Two driven wheels move a 2.6 kg cleaning robot over hard floors, short carpet and 5 mm door strips. This part gives them their grip.

- Rim: 58 mm across and 17 mm wide. In its middle stands a ring 0.7 mm high, 4 mm wide at its foot and 2.6 at its crest.
- Rolling diameter: 65 to 67 mm when fitted.
- The wheel well leaves a radius of 34.6 mm round the axle.
- Load: 9 N on the floor; up to 15 N of thrust either way along it when the wheel jams.
- It must stay on the rim when the robot turns on the spot, and go on by hand in assembly.
- 200,000 a year.

Grip and a hand fit both call for a soft, elastic ring, so I mould it in TPE; it needs no curing, unlike rubber. It is 65 mm across as moulded. Its seat is 0.65 mm smaller in radius than the rim, a stretch of 2.3%, which holds it without glue. A groove inside fits over the rim's ring and stops the tyre from walking off sideways in turns.

The tread has two rows of 44 blocks, 1.2 mm high, to catch the edge of a door strip. The rows are staggered by half a pitch, so one row is on a block while the other crosses a gap, and the wheel runs more quietly. Under the gaps at least 2.2 mm of material remains.

Between the rows runs a plain band 2.5 mm wide, sunk by 0.25. The mould parts there, so the flash stays off the floor and each row draws to its own side. The groove inside is shallow enough to strip off the core. The outer edges are bevelled.

CAD program (build123d, mm):

```python
"""Tyre."""

import math
from build123d import *

RIB_DRAFT = 0.6
TYRE_R = 32.5
TYRE_W = 17
BLOCKS = 44
BLOCK_H = 1.2
BAND_W = 2.5
RIM_R = 29
TYRE_STRETCH = 0.65
BEAD_W, BEAD_H = 4, 0.7  # a ring on the rim keeps the tyre from walking off


def tan(angle):
    return math.tan(math.radians(angle))


def outline(points, r=0):
    """A polygon; a third number in a point, or r, rounds its corner."""
    area = sum(a[0] * b[1] - b[0] * a[1] for a, b in zip(points, [*points[1:], points[0]]))
    face = Face(Wire.make_polygon([p[:2] for p in (points if area > 0 else points[::-1])]))
    for p in points:
        if radius := p[2] if len(p) > 2 else r:
            face = face.fillet_2d(radius, [face.vertices().sort_by_distance((*p[:2], 0))[0]])
    return face


def prism(sketch, z0, z1, draft=0, on=Plane.XY):
    """The sketch extruded from z0 to z1; it narrows on the way by draft."""
    solid = Solid.extrude(Pos(0, 0, z0) * sketch.faces()[0], (0, 0, z1 - z0))
    if draft:
        sides = [f for f in solid.faces() if abs(f.normal_at().Z) < 0.5]
        solid = solid.draft(sides, Plane((0, 0, z0), z_dir=(0, 0, z1 - z0)), draft)
    return solid if on == Plane.XY else solid.moved(Location(on))


def turned(profile, at=(0, 0)):
    """A profile of (radius, z) points revolved about the upright through at."""
    face = outline(profile) if isinstance(profile, list) else profile
    return Solid.revolve(face.moved(Location(Plane.XZ)), 360, Axis.Z).rotate(Axis.Z, 97).moved(Pos(*at[:2]))


def cut(*solids):
    add(list(solids), mode=Mode.SUBTRACT)


def join(*solids):
    add(list(solids))


def rim_line(r):
    """The seat of the tyre, from the wheel's inner face outward."""
    mid, lean = TYRE_W / 2, TYRE_W / 2 * tan(RIB_DRAFT)
    half = [(r - lean, 0), (r, mid - BEAD_W / 2), (r + BEAD_H - 0.02, mid - BEAD_W / 2 + BEAD_H)]
    return [*half, (r + BEAD_H, mid), *[(x, TYRE_W - z) for x, z in half[::-1]]]


pitch, mid = 360 / BLOCKS, TYRE_W / 2
groove = outline([(TYRE_R - BLOCK_H, -0.45), (TYRE_R + 1, -0.8), (TYRE_R + 1, 0.8), (TYRE_R - BLOCK_H, 0.45)])
with BuildPart() as tyre:
    join(turned([*rim_line(RIM_R - TYRE_STRETCH)[::-1], (TYRE_R - BLOCK_H - 0.3, 0), (TYRE_R, 1), (TYRE_R, mid - BAND_W / 2), (TYRE_R - 0.25, mid - BAND_W / 2 + 0.2),
                 (TYRE_R - 0.25, mid + BAND_W / 2 - 0.2), (TYRE_R, mid + BAND_W / 2), (TYRE_R, TYRE_W - 1), (TYRE_R - BLOCK_H - 0.3, TYRE_W)]))
    cut(*[prism(groove.rotate(Axis.Z, (k + row / 2) * pitch), *span) for k in range(BLOCKS)
          for row, span in enumerate(((-1, mid - BAND_W / 2 + 0.4), (mid + BAND_W / 2 - 0.4, TYRE_W + 1)))])

result = tyre.part
```
